- Closes the elbow end of a small robot's forearm, over a metal fork that is already screwed to the elbow.
- Datum: on the web's front face, midway across and 16 mm below its top edge; x rearward to the elbow, y across, z up.
- Fork: web from z -19.5 to 16; cheeks' outer faces at y ±25. Each cheek is rounded at 14.7 mm about the elbow axis (x 26, z 21) and has a 5 mm hole at x 10.5, z 4.
- Four screw heads, 2 mm high, stand on each cheek on a 16 mm circle round that axis.
- A flat lead, 1.3 x 3.9 mm, leaves the axis and runs down the inner cheek behind the 5 mm hole, with its middle at x 15.7, then forward below the hole, at z -4.9, to the front plate.
- A front plate stands 2.4 mm ahead of the web. A housing on its back fills that gap below z -2.7, and above this within 24.3 mm of the datum up to z 16.5.
- Between the cheeks, the upper arm swings from 4.7 mm behind the datum.
- The cover goes on last, from above, with no visible fastener. It takes knocks, but no working load.
- 50 a year, two per robot.

Since it goes on last and from above, the cover is a hood, open below so that the fork slides into it. It is sintered in PA12, which makes the hollow cheeks and catches in one piece, then given a mirror coat.

A 2 mm wall runs down the gap ahead of the web with 0.2 mm at each side. It is notched round the housing.

Each cheek is hollowed from y 25.2 to 27.5. That clears the screw heads by 0.5 mm and leaves room for the lead. The outer skin is 1.1 mm, and the whole is 57.2 mm wide.

A catch inside each cheek drops into the fork's 5 mm hole. It is 0.9 mm high, of which 0.7 mm engages. A 20° ramp leads it on, and a square ledge behind holds it. A fully round catch would reach back to x 12.9, and 24 mm before home its square side would strike the cheek's rounding, which begins at x 11.3. Both catches are therefore cut off flat at x 11, and pass 0.3 mm ahead of the rounding; the 2.9 mm left of their width keeps ramp and ledge. Only a short lip reaches in over the web's top edge, to x 4, so the space between the cheeks stays free for the upper arm.

The model, in OpenSCAD:

```openscad
/* Forearm cover, drawn upside down: from the brief's datum, but with z down. The wrist's lead leaves the elbow on its axis, and runs on the inner cheek under this, below the catch. */

$fn = 96;

ARM_PIVOT = [26, -21];  // an arm fork's axis, from the brief's datum
SHEET = 2;
PLAY = 0.2;
HORN_FACE = 19;
SPACER = 4;
WIDE = HORN_FACE + SPACER;
CHEEK_OUT = 28.6;
CHEEK_HOLLOW = 27.5;
SNAP_HOLE = 5;
SNAP_H = 0.9;
ARM_WEB_HALF = 16;
ARM_CHEEK_R = 14.7;
ARM_SKIN_R = 16.7;
ARM_SNAP = [10.5, -4];
CATCH_END = 11;  // the catches are cut off flat here, to pass ahead of the cheek's rounding, which begins at 11.3
FOREARM_BRIDGE = 4;
LOOP_TRACK = 23.2;
LOOP_GUIDE = 15.4;
LOOP_WALL = 1.1;
LOOP_WAY = [[-25.9, -2.7], [-25.9, -17.9, 5], [4, -17.9]];
FOREARM_HOLLOW = 12.7;
FAR = 200;
EDGE_R = 1;
eps = 0.01;

seat = WIDE + SHEET + PLAY;
back = -PLAY - SHEET;

// Extrudes a profile drawn in x, z from y = start to y = end.
module pad_y(start, end) {
    translate([0, end, 0])
        rotate([90, 0, 0])
            linear_extrude(end - start)
                children();
}

// A disc as thick as the cover is wide, with rounded rims.
module rounded_disc(u, v, r) {
    translate([u, v, 0])
        rotate_extrude()
            hull() {
                translate([0, -CHEEK_OUT])
                    square([r - EDGE_R, 2 * CHEEK_OUT]);
                for (s = [-1, 1])
                    translate([r - EDGE_R, s * (CHEEK_OUT - EDGE_R)])
                        circle(EDGE_R);
            }
}

module skin() {
    h = ARM_WEB_HALF;
    rotate([90, 0, 0])
        hull() {
            rounded_disc(back + 2, -h, 2);
            rounded_disc(ARM_PIVOT.x, ARM_PIVOT.y, ARM_SKIN_R);
            rounded_disc(4.5, h + 1.5, 3.5);
            rounded_disc(back + 3, h + 1, 3);
        }
}

// The room that the arm's cheek needs to slide in from above.
module cheek_room() {
    h = ARM_WEB_HALF;
    x = ARM_PIVOT.x;
    z = ARM_PIVOT.y;
    r = ARM_CHEEK_R;
    corner = 4;
    translate(ARM_PIVOT)
        circle(r + PLAY);
    polygon([
        [-PLAY, -h - PLAY],
        [x - r - corner, -h - PLAY],
        [x - r - PLAY, -h - corner],
        [x - r - PLAY, z],
        [x + r + PLAY, z],
        [x + r + PLAY, FAR],
        [-PLAY, FAR]
    ]);
}

module hollow() {
    r = FOREARM_HOLLOW;
    ledge = -LOOP_WAY[0][1] - PLAY;
    corner = 3;
    offset(r = -corner)
        offset(delta = corner) {
            translate(ARM_PIVOT) {
                circle(r);
                translate([-r, 0])
                    square([2 * r, FAR - ARM_PIVOT.y]);
            }
            translate([-FAR, ledge])
                square([FAR + ARM_PIVOT.x + r, FAR - ledge]);
        }
}

// What of the forearm's front plate reaches back through the cover, to the web. Drawn with z up, and turned over for the notch.
module loop_housing(grow = 0) {
    r = LOOP_TRACK + LOOP_WALL + grow;
    ledge = LOOP_WAY[0][1] + grow;
    intersection() {
        circle(r);
        translate([-FAR, -FAR])
            square([2 * FAR, FAR + LOOP_GUIDE + LOOP_WALL + grow]);
    }
    translate([-FAR, -FAR])
        square([2 * FAR, FAR + ledge]);
}

// A catch that drops into a hole of the fork: a 20 degree ramp ahead (along x); behind, a square ledge.
module snap_catch() {
    r = (SNAP_HOLE - PLAY) / 2;
    ramp = SNAP_H / tan(20);
    intersection() {
        translate([0, 0, -eps])
            cylinder(r = r, h = SNAP_H + 1);
        pad_y(ARM_SNAP.x - CATCH_END, SNAP_HOLE)
            polygon([
                [SNAP_HOLE, -eps],
                [r, 0],
                [r - ramp, SNAP_H],
                [-SNAP_HOLE, SNAP_H],
                [-SNAP_HOLE, -eps]
            ]);
    }
}

// Slides onto an arm fork, which enters from above. Its cheeks are hollow, and its wall ahead of the web is notched.
module fork_cover() {
    difference() {
        skin();

        translate([FOREARM_BRIDGE, -WIDE, -FAR])
            cube([FAR, 2 * WIDE, 2 * FAR]);

        pad_y(-seat, seat)
            cheek_room();

        for (s = [0, 1])
            mirror([0, s, 0])
                pad_y(seat - eps, CHEEK_HOLLOW)
                    hollow();

        translate([-FAR, 0, 0])
            rotate([90, 0, 90])
                linear_extrude(FAR + PLAY)
                    rotate(180)
                        loop_housing(PLAY);
    }

    for (s = [0, 1])
        mirror([0, s, 0])
            translate([ARM_SNAP.x, seat, ARM_SNAP.y])
                rotate([90, 0, 0])
                    rotate([0, 0, 90])
                        snap_catch();
}

fork_cover();
```
